One gear in a micro servo takes torque from a small pinion and hands it on to the output gear, one level higher. It turns freely on a hardened 1.5 mm pin, between a shim at Z 0 and a brass face at Z 6.2.

The driving pinion has 10 teeth of module 0.2, shift +0.35, at 5.6 mm centres, from Z −0.2 to 2.35. The output gear has 30 teeth of module 0.3, shift −0.35, at 6.15 mm centres on the opposite side, from Z 2.4 to 6.0. Both use 22.5° teeth. Below the output gear its shaft is 2.6 mm thick, and our wheel must pass it.

The stall torque here is 0.4 N m, for moments, at up to 220 rpm without load. The gears are greased. The shop's hobs stop at module 0.3. Make 30,000 a year.

The centres give the teeth: 2 × 5.6 / 0.2 − 10 = 46 for the wheel, and 2 × 6.15 / 0.3 − 30 = 11 for the pinion above it. Module 0.2 is too fine for the shop's hobs, so I have both sets of teeth metal injection moulded in one piece. There is then no joint between them to slip at 0.4 N m.

The wheel is 2.2 mm thick and lies wholly within the driving pinion's face. Its tip radius of 4.74 mm passes the output shaft by 6.15 − 4.74 − 1.3 ≈ 0.1 mm. The pinion is 3.9 mm long, so it covers the output gear's whole face and leaves 0.1 mm of end play.

The last mesh carries about 0.4 / 0.00165 = 240 N. 16MnCr5, case-hardened, gives hard flanks over a tough core. The bore is reamed to 1.51 mm, and 0.62 mm of steel remains under the pinion's roots, which are full-round.

CAD program (build123d, mm):

```python
"""Third gear."""

import math
from build123d import *

MESHES = [(0.15, 9, 61), (0.2, 12, 44), (0.2, 10, 46), (0.3, 11, 30)]
FORMS = [(20, 0.5, 0.85, 1), (20, 0.6, 0.8, 1.05), (22.5, 0.35, 0.9, 1.05), (22.5, 0.35, 0.95, 1)]  # contact ratios 1.32 to 1.37
BACKLASH, TIP_GAP = (0.04, 0.04, 0.03, 0.025), 0.25  # in mm for each mesh, and the tip clearance in modules
WHEEL_FACE = (0.6, 0.8, 2.2, 3.6)
PINION_FACE = (1.2, 1.85, 2.55, 3.9)
MID_PIN = (1.5, 11.5)
PIN_PLAY = 0.01


def level(z):
    return Plane.XY.offset(z)


def teeth(module, count, pressure_angle, shift, addendum, mate_addendum, backlash, turn=0.0):
    """Involute spur gear in plan, with a tooth centred on +X before it is turned. Each root is one arc, tangent to both flanks."""
    angle, step = math.radians(pressure_angle), 2 * math.pi / count
    pitch_r = module * count / 2
    base_r, tip_r, root_r = pitch_r * math.cos(angle), pitch_r + module * (addendum + shift), pitch_r - module * (mate_addendum + TIP_GAP - shift)

    def roll(r):
        return math.acos(min(1, base_r / r))

    def half_tooth(r):
        return (math.pi / 2 + 2 * shift * math.tan(angle) - backlash / 2 / module) / count + math.tan(angle) - angle - math.tan(roll(r)) + roll(r)

    def polar(r, a):
        return r * math.cos(a), r * math.sin(a)

    foot_r = pitch_r
    for _ in range(12):  # the radius at which flank and root meet
        half_gap = step / 2 - half_tooth(foot_r)
        foot_r = (root_r + foot_r * math.sin(half_gap) * math.tan(math.pi / 4 - (half_gap + roll(foot_r)) / 2)) / math.cos(half_gap)
    flank = [foot_r + (tip_r - foot_r) * (k / 5) ** 1.5 for k in range(6)]
    foot, tip = half_tooth(foot_r), half_tooth(tip_r)
    with BuildSketch() as plan:
        with BuildLine():
            for k in range(count):
                a = k * step + math.radians(turn)
                for side in (-1, 1):
                    Spline([polar(r, a + side * half_tooth(r)) for r in flank])
                ThreePointArc(polar(tip_r, a - tip), polar(tip_r, a), polar(tip_r, a + tip))
                ThreePointArc(polar(foot_r, a + foot), polar(root_r, a + step / 2), polar(foot_r, a + step - foot))
        make_face()
    return plan.sketch


def pinion(mesh):
    """Turned to show a gap on its -X side; with an even count it has one on its +X side too."""
    (module, count, _), (angle, shift, pinion_tip, wheel_tip) = MESHES[mesh], FORMS[mesh]
    return teeth(module, count, angle, shift, pinion_tip, wheel_tip, BACKLASH[mesh], 0 if count % 2 else 180 / count)


def wheel(mesh):
    (module, _, count), (angle, shift, pinion_tip, wheel_tip) = MESHES[mesh], FORMS[mesh]
    return teeth(module, count, angle, -shift, wheel_tip, pinion_tip, BACKLASH[mesh])


mesh = 2
pin = MID_PIN

with BuildPart() as gear:
    extrude(wheel(mesh), amount=WHEEL_FACE[mesh])
    extrude(level(WHEEL_FACE[mesh]) * pinion(mesh + 1), amount=PINION_FACE[mesh + 1])
    Hole((pin[0] + PIN_PLAY) / 2)

result = gear.part
```
